Forty times a year, a wheel has to be joined to a gearmotor's shaft so that it has no backlash and comes off with hand tools. The shaft is 6 mm in diameter and ends 21 mm from the gearbox face, with a flat (5.5 mm over it) on its last 12 mm and a 0.5 mm chamfer at its end; a fixed boss covers the first 6 mm. The wheel's web is 5 mm thick, begins 25 mm from the face and has a hexagonal hole of 7.92 mm across flats, with a conical lead on the gearbox side, 8.6 mm wide at the face and narrowing at 45° until it meets the flats 0.34 mm in; an 11 mm washer under an M3 screw keeps it on. Some of these joints turn inside a 16 mm passage. Expect 0.8 N m at stall and 55 N across the wheel.

The distance from gearbox to wheel should come right without measuring. I turn the hub from aluminium bar with a flat-bottomed socket 14 mm deep. Pushed on until the shaft's end meets the floor, it stands 1 mm clear of the boss.

The body is 14 mm in diameter and 18 mm long, which leaves 1 mm round it in the passage. An M3 set screw sits 4 mm from the inner end. That is 11 mm from the gearbox face, where the flat has already begun. A 4 mm long screw sinks below the surface.

The outer 5 mm are milled to a hexagon of 8 mm across flats, 0.08 mm more than the wheel's hole. This press fit removes the backlash. A 0.6 mm lead on the hexagon trims only its corners; the lead in the wheel's hole takes the flats, and together they start the fit. The end is flush with the web, so the washer seats on metal. Taken as an 8 mm round with a 3 mm hole, the hexagon sees 8 MPa at stall.

CAD program (OpenSCAD, mm):

```openscad
// Wheel hub. A flat-bottomed socket for the motor's shaft from z = 0, and a hexagon for the rim; the set screw comes from +y.

$fn = 96;
eps = 0.01;

M3 = 3;
M3_PITCH = 0.5;
WEB_T = 5;
HEX_AF = 8;
HEX_LEAD = 0.6;
HUB_D = 14;
HUB_L = 18;
HUB_SCREW_AT = 4;
HUB_GAP = 1;  // the gap lies between hub and gearbox boss
HUB_THREAD_L = 7;
HUB_CHAMFER = 0.4;
HUB_PILOT_D = 5.8;
HUB_UNREAMED = 0.4;
BOSS_L = 6;
SHAFT_D = 6;
SHAFT_L = 21;
HUB_OFF = BOSS_L + HUB_GAP;  // from a gearbox's face to its hub
HUB_BORE_L = SHAFT_L - HUB_OFF;  // the shaft's end stops on the socket's floor
HUB_END = HUB_L + WEB_T;  // flush with the rim's web, so that the washer seats on metal

SPIGOT_D = 9.4;  // the round that the hexagon is cut from

r = SHAFT_D / 2;
pilot = HUB_PILOT_D / 2;
core = (M3 - M3_PITCH) / 2;
spigot = SPIGOT_D / 2;
c = HUB_CHAMFER;
reamed = HUB_BORE_L - HUB_UNREAMED;
thread_end = HUB_END - HUB_THREAD_L;

module body() {
    rotate_extrude()
        polygon([
            [0, 0], [HUB_D / 2 - c, 0], [HUB_D / 2, c],
            [HUB_D / 2, HUB_L - c], [HUB_D / 2 - c, HUB_L], [0, HUB_L],
        ]);
}

module hexagon() {
    intersection() {
        rotate_extrude()
            polygon([
                [0, 0], [spigot, 0], [spigot, HUB_END - HEX_LEAD],
                [spigot - HEX_LEAD, HUB_END], [0, HUB_END],
            ]);
        translate([0, 0, HUB_L - 1])
            cylinder(h = WEB_T + 2, d = HEX_AF / cos(30), $fn = 6);
    }
}

// The shaft's socket, the thread's core and the screw's clearance, from z = 0 up
module bore() {
    rotate_extrude()
        polygon([
            [0, -eps], [r + c + eps, -eps], [r, c], [r, reamed],
            [pilot, reamed], [pilot, HUB_BORE_L],
            [core, HUB_BORE_L], [core, thread_end],
            [M3 / 2, thread_end], [M3 / 2, HUB_END + eps], [0, HUB_END + eps],
        ]);
}

module set_screw() {
    translate([0, 0, HUB_SCREW_AT])
        rotate([-90, 0, 0])
            cylinder(h = HUB_D, d = M3);
}

difference() {
    union() {
        body();
        hexagon();
    }
    bore();
    set_screw();
}
```
